If a robot's shoulder overruns, a lug strikes a steel pin that stands in the cast aluminium housing, and this part spreads the pin's load so that the casting survives. The pin is 17.955 mm in diameter and is bonded in; from the housing's face it reaches 78.5 mm down and 31.5 mm up, and the lug pushes sideways about 26 mm above the face, with 14 kN from a stalled drive and up to 44 kN in a crash, after which the pin is renewed. The casting offers a boss 56 mm across and 84 mm deep. One goes into each of 200 robots a year.

A crash may bend the pin but mustn't spoil its seat. I therefore turn a thick sleeve from tempered 42CrMo4 and press it into the casting.

It is 32 mm outside and 64 mm long. At 44 kN the pressure at the mouth of the aluminium bore is 44,000 / (32 x 64) x (4 + 6 x 26 / 64) = about 140 MPa. The bare pin, seated over its full 78.5 mm, would make about 185. The boss keeps 12 mm of metal round the sleeve, down to 7 mm where the room for the gears cuts into it.

The bore is reamed to 18 mm, which leaves a thin gap for the bonding compound. The wall is 7 mm. The pin runs on below the sleeve into a clearance hole.

Outside, 0.045 mm of interference holds the sleeve in place in service. It grips with about 35 MPa, which resists 35 x 6,430 mm² x 0.15 = about 34 kN endways. That isn't enough to draw a bent pin cold: at 20 MPa the compound round it holds 3,620 mm² x 20 = about 72 kN, and the sleeve would come out too. So the pin is heated until the compound softens, and drawn with the puller's foot over the sleeve's end.

CAD program (FreeCAD, mm):

```python
"""Stop socket."""

import FreeCAD as App
import Part
from FreeCAD import Vector


class Ring:
    """A plain ring: the buffer or this sleeve."""

    def __init__(self, bore, outside, width):
        self.bore = bore
        self.outside = outside
        self.width = width


LEAD_IN = 0.6
PRESS = 0.015  # a step of press fit: this sleeve has three on its diameter, 0.045
BUFFER = Ring(18, 24, 30)  # polyurethane sleeve on the pin, above the housing's face
STOP_SOCKET = Ring(BUFFER.bore, 32, 64)


def sleeve(bore, outside, z0, z1, size=LEAD_IN):
    """An anticlockwise lathe profile (r, z) with a chamfer on each corner."""
    r0, r1 = bore / 2, outside / 2
    return [
        (r0 + size, z0), (r1 - size, z0),
        (r1, z0 + size), (r1, z1 - size),
        (r1 - size, z1), (r0 + size, z1),
        (r0, z1 - size), (r0, z0 + size),
    ]


STOP_SOCKET_PROFILE = sleeve(STOP_SOCKET.bore, STOP_SOCKET.outside + 3 * PRESS, -STOP_SOCKET.width, 0)

points = [Vector(r, 0, z) for r, z in STOP_SOCKET_PROFILE]
profile = Part.Face(Part.makePolygon(points + points[:1]))
socket = profile.revolve(Vector(0, 0, 0), Vector(0, 0, 1), 360)

result = socket
Part.show(result)
```
